Needed: the shaft of a small quadcopter motor, which turns with the rotor in two ball bearings. Datum: z up along the axis from the motor's mounting face.

- Bearings: 3 mm bore, at z = 0 to 3 and z = 8.2 to 11.2. The rotor must slide in without force on the balls.
- Rotor hub: a 2.97 mm bore starts at z = 11.6 and is reamed to z = 15.9. A 2.8 mm drilling goes on to a flat floor at z = 16.4. The shaft is pressed home on that floor, and two grub screws bear on it at z = 14.8.
- Between the upper bearing and the hub: a shim 0.4 mm thick.
- Below the lower bearing: a shim 0.4 mm thick, then an E-clip for a 2.3 mm groove, 0.6 mm thick. Total end float is 0.15 mm.
- Room below: down to z = -4.5.
- Load: 4.8 N upward, taken by the clip, at 13,800 rpm.
- 4,000 a year.

One diameter has to slip through the bearings and yet press into the hub. At 2.99 mm it has 0.01 mm of play in a 3 mm bearing and 0.02 mm of interference in the 2.97 mm bore. Such fits need grinding, so I turn 420 stainless soft, cut the groove, then harden and grind. The hard surface also resists wear in the bearings.

The shaft runs from z = -2.1 to 16.4, 18.5 mm in all. Its upper end tapers over 0.8 mm, so it clears the unreamed last 0.5 mm of the bore and reaches the floor.

The groove lies from z = -1.15 to -0.5: float, shim and clip, with 0.05 mm of width to spare. Thrust there is 4.8 N on 4.2 mm², 1.2 MPa. Below it, 0.95 mm of shaft backs the clip, with a 0.3 mm chamfer to lead into the bearings.

CAD program (CadQuery, mm):

```python
"""Motor shaft."""

import cadquery as cq

BEARING_BORE = 3
SHIM_T = 0.4
SHAFT_D = BEARING_BORE - 0.01  # a slip fit: the rotor slides into its bearings with no load on their balls
SHAFT_FROM = -2.1
SHAFT_TO = 16.4
SHAFT_NOSE = 0.8
END_FLOAT = 0.15  # of the rotor between its shims, so that the clip never wedges the bearings
CLIP_GROOVE_D = 2.3
CLIP_T = 0.6
CLIP_PLAY = 0.05
LEAD_IN = 0.3

CLIP_Z = -END_FLOAT - SHIM_T - CLIP_T

r = SHAFT_D / 2
shaft = (
    cq.Workplane("XZ")
    .polyline([
        (0, SHAFT_FROM),
        (r - LEAD_IN, SHAFT_FROM),
        (r, SHAFT_FROM + LEAD_IN),
        (r, SHAFT_TO - SHAFT_NOSE),
        (r - LEAD_IN, SHAFT_TO),
        (0, SHAFT_TO),
    ])
    .close()
    .revolve(360, (0, 0), (0, 1))
)
clip_groove = (
    cq.Workplane("XY")
    .workplane(offset=CLIP_Z)
    .circle(BEARING_BORE)
    .circle(CLIP_GROOVE_D / 2)
    .extrude(CLIP_T + CLIP_PLAY)
)

result = shaft.cut(clip_groove)
```
